Two of these stand side by side at a small quadcopter's nose, 21 mm apart between centres. They hold and shield the camera and carry the front of the upper plate. 1,000 a year.

Datum: the hoop's screw axis at the lower plate's top face, x toward the tail, z up. The lower plate is 3 mm thick, the upper 2 mm with its underside at z 23. Both end at x -4. An M2.5 x 7 screw comes from below and an M2.5 x 6 from above, through 2.6 mm holes. Nothing else stops the hoop turning. The ground is at z -4.8.

The camera is 19 to 20 mm wide, 19 mm high and up to 14 mm deep, with one M2 screw a side; some have two. It needs 20 mm between its mountings and tilts 0 to 40 degrees up. A crash puts 50 N straight back on the hoop's front at z 11. Outdoor use; keep it light.

The hoop has to be stiff, thin and tapped, so it is 6061-T6, milled from flat bar on both cheeks and then on edge for the seats, and anodised. It is symmetrical about its middle, so one part fits both sides.

A rim 1.5 mm thick and 4.2 mm wide runs round a 1 mm web on three spokes. The web at mid-width gives the 20 mm gap, while the rims stand closer and shield the camera's flanks. The front spoke, 2.3 mm wide, takes 50 N at 22 MPa or less; the strip above the front of the camera slot, 1.6 mm wide, sees about 140 MPa, half the alloy's yield.

Shoulders at x -4.05 face both plate ends. They pass the knock on and stop the hoop turning.

A 19 x 14 mm body sweeps 11.8 mm from its screw; from the middle of the 8.3 mm slot the rim is at least 12.4 mm away. A round hole suits bodies up to 10 mm deep, and a curved slot takes a second screw. The foot is 4 mm thick, so the lower screw ends flush.

The part in build123d (millimetres):

```python
"""Camera hoop."""

from build123d import *

BOTTOM_T = 3
DECK = 23  # clear height between the plates
NOSE_Y = 10.5
EAR = 4  # from a screw to the end of the plate
SHOULDER = EAR + 0.05  # from a screw to the metal shoulder, which backs the plate's end in a crash and stops the piece turning
CREST, CHIN = DECK + 2.5, -4  # top and bottom of the hoop
SEAT_T = 4.5  # metal under the top plate
EDGE_CHAMFER = 0.3
TOE_LAND = 0.6  # blunts the metal's pointed ends
SCREW_D = 2.5
FOOT_SCREW_L = 7  # ends flush with the top of the hoop's foot
CAMERA_GAP = 20  # micro camera, 19 to 20 wide and 19 high, between the webs; the rims stand closer, and shut it in
CAMERA_HOLE = 2.1  # M2, close
HOOP_W, WEB_T = 4.2, 2 * NOSE_Y - CAMERA_GAP
RIM_T = 1.5
RIM_CHAMFER, WEB_BLEND, WINDOW_R = 0.7, 1, 0.8
BOW_X, FOOT_H, NOOK_X = -31.1, FOOT_SCREW_L - BOTTOM_T, -6.7
ROOF, SILL = CREST - RIM_T, CHIN + RIM_T
KNEE_X = -16
HOOP_OUTSIDE = [(-SHOULDER, CREST, 0), (-24.5, CREST, 11), (BOW_X, 13.5, 9.7), (BOW_X, 2.6, 9.4), (KNEE_X - 0.3, CHIN, 4.7), (-SHOULDER, CHIN, 0)]
HOOP_FOOT = [(-SHOULDER, 0, 0), (4.8, 0, 0), (4.8, TOE_LAND, 0)]
HOOP_BOW = [(-4.5, FOOT_H, 3.5), (-8.1, SILL, 1.1), (KNEE_X, SILL, 3), (BOW_X + RIM_T, 3.6, 7.9), (BOW_X + RIM_T, 13.1, 8.2), (-23.6, ROOF, 9.5)]
HOOP_NOOK = [(NOOK_X, ROOF, 1.1), (NOOK_X, 22, 1.1)]
HOOP_THROAT = (-1.8, DECK - SEAT_T, 1.5)
HOOP_INSIDE = [(2.2, FOOT_H, 0.6), *HOOP_BOW, *HOOP_NOOK, HOOP_THROAT, (2, DECK - SEAT_T, 0.6)]
HOOP_SEAT = [(4.6, DECK - TOE_LAND, 0), (4.6, DECK, 0), (-SHOULDER, DECK, 0)]
HOOP_MOUTH = [(1, DECK - SEAT_T, 1.5), (1, FOOT_H, 1.5)]  # between seat and foot
WINDOW_TIP = [(-5.5, ROOF, 0), (NOOK_X, 22, 0)]
WEB = [(-30, 12.1, 0), (-22.4, 12.1, 1.5), (-20.4, 13.8, 3), (-17.4, 14, 2.5), (-15.7, 17, 2.5), (-12.7, 17.3, 2), (-5.5, 24.4, 0), (-3, 21.2, 0),
       (-8.3, 16.5, 2.2), (-6.6, 12, 2.6), (-9.9, 10.1, 1.3), (-9.7, 8.1, 1.5), (-4.2, 2.7, 0), (-6.7, -0.4, 0), (-12.3, 5.6, 1.5), (-15.4, 5.6, 2.5),
       (-17.6, 7.9, 2.5), (-20.4, 8.1, 3), (-22.2, 9.8, 1.5), (-30, 9.8, 0)]
CAMERA_PIVOT = (-14.1, 8.6)
CAMERA_SLOT_AT, CAMERA_SLOT_L = (-16.2, 11.2), 8.3
TILT_R, TILT_FROM, TILT_ARC, TILT_W = 5.8, 50, 40, 2.3


def outline(corners):
    """A face through corners, each rounded by its radius."""
    with BuildSketch() as sketch:
        with BuildLine():
            FilletPolyline([c[:2] for c in corners], radius=[c[2] for c in corners], close=True)
        make_face()
    face = sketch.face()
    return face if face.normal_at().Z > 0 else -face


def hoop_rim():
    return outline(HOOP_OUTSIDE + HOOP_FOOT + HOOP_INSIDE + HOOP_SEAT)


def hoop_recess(nook=HOOP_NOOK):
    """The room beside the web, on either side of it."""
    return outline([*HOOP_BOW, *nook, HOOP_THROAT, *HOOP_MOUTH])


def hoop_windows():
    """The three openings between the web's spokes."""
    web = outline(WEB)
    with BuildSketch() as windows:
        add(hoop_recess(WINDOW_TIP))
        add(web, mode=Mode.SUBTRACT)
        roots = [v for v in windows.vertices() if v.distance_to(web) < 1e-4 and min(v.distance_to(w) for w in web.vertices()) > 1e-4]
        fillet(roots, WINDOW_R)
    return windows.faces()


def hoop_side():
    """Rim and web in one outline."""
    with BuildSketch() as side:
        add(hoop_recess())
        add(hoop_windows(), mode=Mode.SUBTRACT)
        add(hoop_rim())
    return side.face()


def camera_slots():
    with BuildSketch() as slots:
        with Locations(CAMERA_SLOT_AT):
            SlotOverall(CAMERA_SLOT_L, CAMERA_HOLE)
        with BuildLine(mode=Mode.PRIVATE) as swing:
            CenterArc(CAMERA_PIVOT, TILT_R, TILT_FROM, TILT_ARC)
        SlotArc(swing.edge(), TILT_W)
    return slots.sketch


def anticlockwise(face):
    """The edges of a flat face's outline, in order."""
    edges = list(face.outer_wire().order_edges())
    area = sum((e @ (k / 4)).cross(e @ ((k + 1) / 4)).Z for e in edges for k in range(4))
    return edges if area > 0 else [e.reversed() for e in reversed(edges)]


def stretch(face, first, last):
    """The edges of an outline from one sharp corner to another, anticlockwise."""
    edges = anticlockwise(face)
    start = min(range(len(edges)), key=lambda k: (edges[k] @ 0 - Vector(first[:2])).length)
    edges = edges[start:] + edges[:start]
    return edges[: 1 + min(range(len(edges)), key=lambda k: (edges[k] @ 1 - Vector(last[:2])).length)]


def cheek_edges(part, run, width):
    """The edges of both cheeks of a metal piece that lie over a run of its outline."""
    outer = [e for e in part.edges() if abs(abs((e @ 0.5).Y) - width / 2) < 1e-4]
    return [e for e in outer if min(r.distance_to(((e @ 0.5).X, (e @ 0.5).Z, 0)) for r in run) < 1e-4]


def hoop_chamfers():
    """Runs of the outline, each with its chamfer."""
    rim = hoop_rim()
    return [(stretch(rim, HOOP_OUTSIDE[0], HOOP_OUTSIDE[-1]), RIM_CHAMFER), (stretch(rim, HOOP_FOOT[-1], HOOP_SEAT[0]), EDGE_CHAMFER)]


with BuildPart() as recess:
    extrude(Plane.XZ.offset(WEB_T / 2) * hoop_recess(), HOOP_W)
    fillet(recess.edges().group_by(Axis.Y)[-1], WEB_BLEND)
    mirror(about=Plane.XZ)
with BuildPart() as hoop:
    extrude(Plane.XZ * hoop_side(), HOOP_W / 2, both=True)
    add(recess.part, mode=Mode.SUBTRACT)
    for run, size in hoop_chamfers():
        chamfer(cheek_edges(hoop, run, HOOP_W), size)
    extrude(Plane.XZ * camera_slots(), HOOP_W, both=True, mode=Mode.SUBTRACT)
    with Locations(Plane.XZ * Pos(CAMERA_PIVOT)):
        Hole(CAMERA_HOLE / 2)
    Hole(SCREW_D / 2)  # M2.5 through foot and seat

result = hoop.part
```
